- Lower housing of a window cleaning robot; carries drives, fan and battery. 60,000 a year.
- Datum: fan axis; glass is z = 0.
- Pad axes: x ±74. Shaft bearings 16 mm outside, 5 wide, from z 26.5.
- Discs below: top at z 20.5, sealing bead at radius 51.8. Air to the fan: 2 L/s each.
- Per drive, turned 2.5° about its pad axis: wheel 61.6 across, worm 34 and motor 46.5 out (-y at +x, +y at -x), at z 40.5. Worm bearings 9 outside, 12.6 to 16.6 each side of centre; motor 27.7 x 38, from 31 inward. Steel bracket on the motor's face: 24 wide, 1.21 thick, from z 27.5. Spur gear on the worm: 20.6 across, 19 to 26.5 inward.
- An inner cover closes drives and air duct from above. The fan's four ST2.9 screws pass through it at (±32, ±23).
- Top shell: meets at z 33; half circles of radius 70 about x ±73. Its bosses for ST2.9 screws end at z 48, at (±109, ±43.8), (-5, -55) and (34, 55).
- Battery: 74 x 17 x 25 at (-52.5, -47.5).
- Underside window: 10 mm, at (13, 52.5).
- Safety rope: 3 mm, at x ±135.5.
- Each pad: 40 N, 2.4 N m. Damp, 0 to 40 °C.

Gears, bearings and seals all need true positions to one another, so one ABS moulding holds them. At this volume its complex tool pays.

The drive walls end at z 40.5, the height of the worms. The worm bearings' seats are then open half-rounds that leave the mould straight upward, and the cover supplies the other halves. Shoulders behind the worm bearings take the thrust.

The floor is 2 mm thick. Between the two wheel pockets runs an air duct 32 mm wide inside, fed by ports 34.6 to 43.5 mm from each pad axis. A raised land outside the ports carries a foam lip that reaches the disc's bead.

Each shaft bearing presses into eight crush ribs, which take up moulding tolerance. Six hollow pillars take the shell's screws from below. A 2 mm high lip locates the shell with 0.2 mm play. The battery pocket is 77 x 19 mm, so the pack goes in freely. A 4.4 mm eye at each end passes the rope.

The model, in CadQuery:

```python
"""Base."""

import math
import cadquery as cq


def tan(degrees):
    return math.tan(math.radians(degrees))


def cos(degrees):
    return math.cos(math.radians(degrees))


def polar(radius, degrees):
    return radius * cos(degrees), radius * cos(degrees - 90)


def place(x, y, turn=0):
    return cq.Location((x, y, 0), (0, 0, 1), turn)


DRAFT = 1
PIN_DRAFT = 0.55
PAD_X = 74  # each pad's axis from the fan's
PADS = [(PAD_X, 0), (-PAD_X, 0)]
TURNS = (0, 180)  # the +x end, and the -x end turned half round
WALL = 2.2
END_X = 73
SEAM_Z = 33
LIP_R = 68.6
LIP_H = 2
NOTCH_X = 135.5
NOTCH_Z = 38
ROPE_HOLE = 4.4
BASE_R, BASE_Z, FLOOR = 69.7, 24, 2
FLOOR_Z = BASE_Z + FLOOR
POCKET_X, POCKET_W, POCKET_Z = 131, 19, 30  # way for the rope under each eye
GATE_W, GATE_SINK = 18, 0.5  # the seam's land is sunk under the scar of the shell's gate, on the +y flank
PILLARS = [(sx * 109, sy * 43.8) for sx in (-1, 1) for sy in (-1, 1)] + [(-5, -55), (34, 55)]
PILLAR_D, PILLAR_BORE, PILLAR_Z = 10, 6.4, 48
SPLIT_Z = 40.5  # base and inner cover meet in the plane of the worms
CASE_R = 33.8
CASE_WALL = 2
DUCT_W, PORT_R = 36, (34.6, 43.5)  # suction duct and its ports over the discs
SEAL_R, SEAL_T, SEAL_Z, SEAL_LAND = (45.2, 52.8), 1.5, 21.7, 48  # foam lip, glued out to its land and free beyond
SOUND_D, SOUND_R, SOUND_TURN = 2, (56, 60, 64), -38  # holes in the floor by the buzzer, outside the foam lip
LENS_AT = (13, 52.5)
LENS_D = 10
BATTERY = (74, 17, 25)
BATTERY_AT = (-52.5, -47.5)
BATTERY_PLAY = (3, 2)
BATTERY_WALL_H = 14
GASKET_GAP = 1
BIG_BOSS = 6
BIG_PILOT = 2.1
BIG_CLEAR = 3.4
SMALL_BOSS = 4.6
SMALL_PILOT = 1.65
DRIVE_TURN = 2.5
MODULE = 0.8
TEETH = 75
WORM_D = 8
WORM_SHOULDER = 12.6
JOURNAL_D = 4
WORM_Y = -(MODULE * TEETH + WORM_D) / 2
SPUR_MODULE = 0.5
PINION_TEETH = 10
GEAR_TEETH = 40
MOTOR_Y = WORM_Y - SPUR_MODULE * (PINION_TEETH + GEAR_TEETH) / 2
WORM_BEARING = (JOURNAL_D, 9, 4)
WORM_FLOAT = 0.15
SEAT_X, BOX_Y = (14.3, 18.3), -42
GEAR_CASE = ((-30.8, -60), (-16.3, -20.4))
GEAR_ROOM = ((-28.4, -57.3), (-SEAT_X[1], -22.8))
MOTOR_D = 27.7
MOTOR_L = 38
MOTOR_X = -31
BRACKET_T = 1.21
BRACKET_W = 24
BRACKET_Z = 27.5
BRACKET_PLAY, BRACKET_GRIP, CRADLE_X, CRADLE_TOP = 0.05, 1.2, -62, 34  # the bracket stands in a slot that grips its edges
COVER_SCREWS, DOWEL_AT = [(0, -46.8), polar(38.6, 34.5), polar(38.6, 124.5)], polar(38.4, -DRIVE_TURN)
SIDE_DOWEL = (13, 36)
DOWEL_D = 3
BEARING, BEARING_Z = (8, 16, 5), (26.5, 43.5)  # 688, sealed: bore, outside, width
CRUSH = (0.24, 0.08)
CRUSH_RIBS = 8
COVER_T = 2
FAN_SCREWS = [(sx * 32, sy * 23) for sx in (-1, 1) for sy in (-1, 1)]
UNDER_Z = 33
UNDER_SCREWS = [(LENS_AT[0], LENS_AT[1] + s * 10.4) for s in (-1, 1)]
DRIVES = [place(0, 0, turn) * place(PAD_X, 0, DRIVE_TURN) for turn in TURNS]


def in_drives(points):
    """Places given in one drive's frame, for both drives."""
    return [(frame * place(*p)).toTuple()[0][:2] for frame in DRIVES for p in points]


def both(tool):
    """A body given in one drive's frame, for both drives."""
    return cq.Workplane().newObject([shape.moved(frame) for frame in DRIVES for shape in tool.vals()]).combine()


def posts(places, d, z0, z1, draft=DRAFT):
    """Round bosses or cored holes, d across at z1 and wider by the draft at z0."""
    high = abs(z1 - z0)
    start, way = cq.Vector(0, 0, 0), cq.Vector(0, 0, 1 if z1 > z0 else -1)
    if draft:
        post = cq.Solid.makeCone(d / 2 + high * tan(draft), d / 2, high, start, way)
    else:
        post = cq.Solid.makeCylinder(d / 2, high, start, way)
    return cq.Workplane(origin=(0, 0, z0)).pushPoints(places).eachpoint(lambda loc: post.moved(loc), True).combine()


def holes(places, d, z0, z1, draft=0):
    return posts(places, d, z0, z1, draft)


def blocks(places, length, width, z0, z1, draft=0, r=0):
    """Blocks with corners of radius r, length by width at z0 and narrower by the draft at z1."""
    inset = abs(z1 - z0) * tan(draft)
    first = cq.Sketch().rect(length, width)
    last = cq.Sketch().rect(length - 2 * inset, width - 2 * inset)
    if r:
        first = first.vertices().fillet(r)
        last = last.vertices().fillet(r - inset)
    block = cq.Workplane().placeSketch(first, last.moved(cq.Location((0, 0, z1 - z0)))).loft(ruled=True).val()
    return cq.Workplane(origin=(0, 0, z0)).pushPoints(places).eachpoint(lambda loc: block.moved(loc), True).combine()


def long_slot(r, z0, z1, draft):
    """The outline of the whole base, of end radius r at z0 and narrower by the draft at z1."""
    end = r - abs(z1 - z0) * tan(draft)
    return (
        cq.Workplane(origin=(0, 0, z0))
        .slot2D(2 * (END_X + r), 2 * r)
        .workplane(offset=z1 - z0)
        .slot2D(2 * (END_X + end), 2 * end)
        .loft(ruled=True)
    )


def cases(z, inside=False):
    """The wheel pockets with their worm boxes and gear cases, from the split to z."""
    half, back = SEAT_X[not inside], BOX_Y + CASE_WALL * inside
    draft = 0.5 if inside else -0.5
    (x0, y0), (x1, y1) = GEAR_ROOM if inside else GEAR_CASE
    wheel = posts([(0, 0)], 2 * (CASE_R - CASE_WALL * inside), z, SPLIT_Z, -draft)
    worm = blocks([(0, back / 2)], 2 * half, -back, SPLIT_Z, z, draft, 0.5 if inside else 1.5)
    gears = blocks([((x0 + x1) / 2, (y0 + y1) / 2)], x1 - x0, y1 - y0, SPLIT_Z, z, draft, 0.5 if inside else 0.8)
    return both(wheel.union(worm).union(gears))


def bracket_slots(edge_z, window_z, behind):
    """A slot from each motor bracket's edge to the split, and a window from it into the gear room."""
    face = MOTOR_X + BRACKET_T + BRACKET_PLAY
    x0, x1 = MOTOR_X - behind, face
    edge = blocks([((x0 + x1) / 2, MOTOR_Y)], x1 - x0, BRACKET_W + 2 * BRACKET_PLAY, edge_z, SPLIT_Z, -0.55)
    x0, x1 = face - 0.4, GEAR_ROOM[0][0] + 1
    window = blocks([((x0 + x1) / 2, MOTOR_Y)], x1 - x0, BRACKET_W - 2 * BRACKET_GRIP - 0.6, window_z, SPLIT_Z, -0.55)
    return both(edge.union(window))


def duct(z0, z1, grow, reach, side=0, end=0):
    """The duct between the wheel pockets: its sides moved out by grow, its ends at reach from the pads' axes.

    At z1 the sides are further out by side, and the reach is longer by end.
    """
    high = abs(z1 - z0)
    side_draft, end_draft = (math.degrees(math.atan(step / high)) for step in (side, end))
    return blocks([(0, 0)], 2 * (PAD_X - 20), DUCT_W + 2 * grow, z0, z1, -side_draft).cut(
        posts(PADS, 2 * reach, z1, z0, end_draft)
    )


def gasket(z0, z1, grow):
    return duct(z0, z1, 0.8 + grow, CASE_R - CASE_WALL - grow).cut(duct(z0, z1, -2.8 - grow, CASE_R + 1.6 + grow))


def worm_seats():
    """The half-round seats that trap the worms' bearings; the shoulders behind them take the thrust."""
    axis = cq.Workplane("YZ", origin=(0, WORM_Y, SPLIT_Z))
    seat = axis.circle(WORM_BEARING[1] / 2 - 0.02).extrude(WORM_SHOULDER + WORM_BEARING[2] + WORM_FLOAT, both=True)
    way = axis.circle(WORM_BEARING[1] / 2 - 0.8).extrude(SEAT_X[1] + 0.3, both=True)
    return both(seat.union(way))


def bearing_seats(body, mouth, floor, crush):
    """Cuts a seat for a 688 on each pad's axis: ribs with a lead-in are crushed by it, and a close land keeps the air out."""
    at_height = lambda high: floor + math.copysign(high, mouth - floor)
    ribs = [(x + dx, y + dy) for x, y in PADS for dx, dy in (polar((BEARING[1] - crush) / 2 + 0.6, (k + 0.5) * 360 / CRUSH_RIBS) for k in range(CRUSH_RIBS))]
    return (
        body.cut(holes(PADS, BEARING[1] + 0.04, at_height(1.6), floor))
        .cut(holes(PADS, BEARING[1] + 0.3, mouth, at_height(1.6), DRAFT))
        .union(posts(ribs, 1.2, floor, at_height(3), 0))
        .union(posts(ribs, 0.4, at_height(3), at_height(4.6), math.degrees(math.atan(0.4 / 1.6))))
    )


lip = SEAM_Z + LIP_H
pockets = [(POCKET_X + 10, 0), (-POCKET_X - 10, 0)]
tray = long_slot(BASE_R, SEAM_Z, BASE_Z, 2 * DRAFT).edges("<Z").fillet(1.2)
tray = tray.union(long_slot(LIP_R, SEAM_Z, lip, 3))
room = long_slot(LIP_R - 1.1, lip + 1, FLOOR_Z, 2 * DRAFT).edges("<Z").fillet(0.8)
room = room.cut(blocks(pockets, 20 + 2 * FLOOR, POCKET_W + 2 * FLOOR, BASE_Z, POCKET_Z + FLOOR, 3, 4))
gate_relief = blocks([(0, LIP_R + 2)], GATE_W + 2, 4, SEAM_Z, SEAM_Z - GATE_SINK, 10)
base = tray.cut(room).cut(gate_relief)

# rope ways
eyes = [(NOTCH_X, 0), (-NOTCH_X, 0)]
base = (
    base.cut(blocks(pockets, 20, POCKET_W, BASE_Z - 1, POCKET_Z, 3, 2))
    .union(posts(eyes, ROPE_HOLE + 2.8, POCKET_Z + 1, NOTCH_Z - WALL - 0.2))
    .cut(holes(eyes, ROPE_HOLE, POCKET_Z - 1, NOTCH_Z, DRAFT))
)

# wheel pockets and duct
base = base.union(cases(BASE_Z + 1)).union(duct(SPLIT_Z, BASE_Z + 1, 0, CASE_R - 1, 0.15))

# screw bosses with their ribs, dowels, motor cradles and stiffening ribs
screws = in_drives(COVER_SCREWS) + FAN_SCREWS
dowels = in_drives([DOWEL_AT]) + [SIDE_DOWEL]
base = (
    base.union(posts(screws, BIG_BOSS, BASE_Z + 1, SPLIT_Z, 0.6))
    .union(posts(dowels, DOWEL_D + 0.8, BASE_Z + 1, SPLIT_Z, 0.6))
    .union(posts(dowels, DOWEL_D, SPLIT_Z, SPLIT_Z + COVER_T - 0.4, 0))
    .union(posts(dowels, DOWEL_D - 0.6, SPLIT_Z + COVER_T - 0.4, SPLIT_Z + COVER_T + 0.4, math.degrees(math.atan(0.3 / 0.8))))
)
boss_ribs = [place(x, y, math.degrees(math.atan2(y, x))) * place(-2.8, 0) for x, y in COVER_SCREWS + [DOWEL_AT]]
fan_ribs = [(x, y - math.copysign(3, y)) for x, y in FAN_SCREWS]
side_y = DUCT_W / 2 - 1
base = (
    base.union(both(blocks(boss_ribs, 5.6, 1.5, BASE_Z + 1, BASE_Z + 13, 0.6)))
    .union(blocks(fan_ribs, 1.5, 6, BASE_Z + 1, BASE_Z + 13, 0.6))
    .union(blocks([(SIDE_DOWEL[0], (side_y + SIDE_DOWEL[1]) / 2)], 1.5, SIDE_DOWEL[1] - side_y, BASE_Z + 1, BASE_Z + 13, 0.6))
    .union(both(blocks([(CRADLE_X, MOTOR_Y)], 1.7, MOTOR_D + 1.5, BASE_Z + 1, CRADLE_TOP, DRAFT)))
    .union(both(blocks([(MOTOR_X - 0.4, MOTOR_Y)], 2.8, MOTOR_D + 1.5, BASE_Z + 1, CRADLE_TOP, DRAFT)))
)
motor = cq.Workplane("YZ", origin=(MOTOR_X, MOTOR_Y, SPLIT_Z)).circle(MOTOR_D / 2 + 0.15).extrude(-MOTOR_L)
floor_ribs = [place(0, 0, turn) * place(PAD_X, 0, angle) * place(50, 0) for turn in TURNS for angle in (-26, 26)]
base = (
    base.cut(both(motor))
    .union(blocks(floor_ribs, 35, 1.4, BASE_Z + 1, BASE_Z + 6.5, DRAFT))
    .cut(cases(FLOOR_Z, True))
    .cut(duct(SPLIT_Z, FLOOR_Z, -CASE_WALL, CASE_R + 0.1, -0.15, 0.2))
    .cut(gasket(SPLIT_Z - GASKET_GAP, SPLIT_Z - GASKET_GAP + 2, 0.3))
    .cut(worm_seats())
    .cut(bracket_slots(BRACKET_Z, FLOOR_Z, BRACKET_PLAY))
    .cut(holes(screws, BIG_PILOT, SPLIT_Z, FLOOR_Z, PIN_DRAFT))
)

# air ports, and the land and pilot of each foam lip
ports = (
    posts(PADS, 2 * PORT_R[1], BASE_Z, FLOOR_Z, 0)
    .cut(posts(PADS, 2 * PORT_R[0], BASE_Z, FLOOR_Z, 0))
    .intersect(blocks([(0, 0)], 2 * PAD_X, DUCT_W - 2 * CASE_WALL - 1, BASE_Z, FLOOR_Z))
)
land = (
    cq.Workplane("XZ")
    .polyline([
        (SEAL_R[0] - 1.3, BASE_Z), (SEAL_LAND + 0.1, BASE_Z), (SEAL_LAND, SEAL_Z + SEAL_T), (SEAL_R[0] - 0.1, SEAL_Z + SEAL_T),
        (SEAL_R[0] - 0.2, SEAL_Z + 0.5), (SEAL_R[0] - 1.2, SEAL_Z + 0.5),
    ])
    .close()
    .revolve(360, (0, 0, 0), (0, 1, 0))
)
base = base.cut(ports).union(both(land))

# seats of the lower bearings
seat_top = BEARING_Z[0] + BEARING[2]
base = base.union(posts(PADS, BEARING[1] + 4, BASE_Z + 1, seat_top))
base = bearing_seats(base, seat_top, BEARING_Z[0], CRUSH[0])
base = base.cut(holes(PADS, BEARING[1] - 2.6, BEARING_Z[0], BASE_Z))

# pillars for the shell's screws
base = (
    base.union(posts(PILLARS, PILLAR_D, BASE_Z + 1, PILLAR_Z))
    .cut(holes(PILLARS, PILLAR_BORE, BASE_Z, PILLAR_Z - FLOOR, DRAFT))
    .cut(holes(PILLARS, BIG_CLEAR, PILLAR_Z - FLOOR, PILLAR_Z))
)

# battery pocket, underside window and the posts of its board
pocket = [size + play for size, play in zip(BATTERY, BATTERY_PLAY)]
sounds = [(PAD_X + x, y) for x, y in (polar(r, SOUND_TURN) for r in SOUND_R)]
base = (
    base.union(blocks([BATTERY_AT], pocket[0] + 3.2, pocket[1] + 3.2, FLOOR_Z, FLOOR_Z + BATTERY_WALL_H, 0.6, 2))
    .cut(blocks([BATTERY_AT], pocket[0], pocket[1], FLOOR_Z, FLOOR_Z + BATTERY_WALL_H, -0.6, 0.5))
    .union(posts(UNDER_SCREWS, SMALL_BOSS, BASE_Z + 1, UNDER_Z))
    .cut(holes(UNDER_SCREWS, SMALL_PILOT, UNDER_Z, FLOOR_Z, PIN_DRAFT))
    .cut(holes([LENS_AT], LENS_D + 0.2, FLOOR_Z, BASE_Z))
    .cut(holes(sounds, SOUND_D, FLOOR_Z, BASE_Z))
)

result = base
```
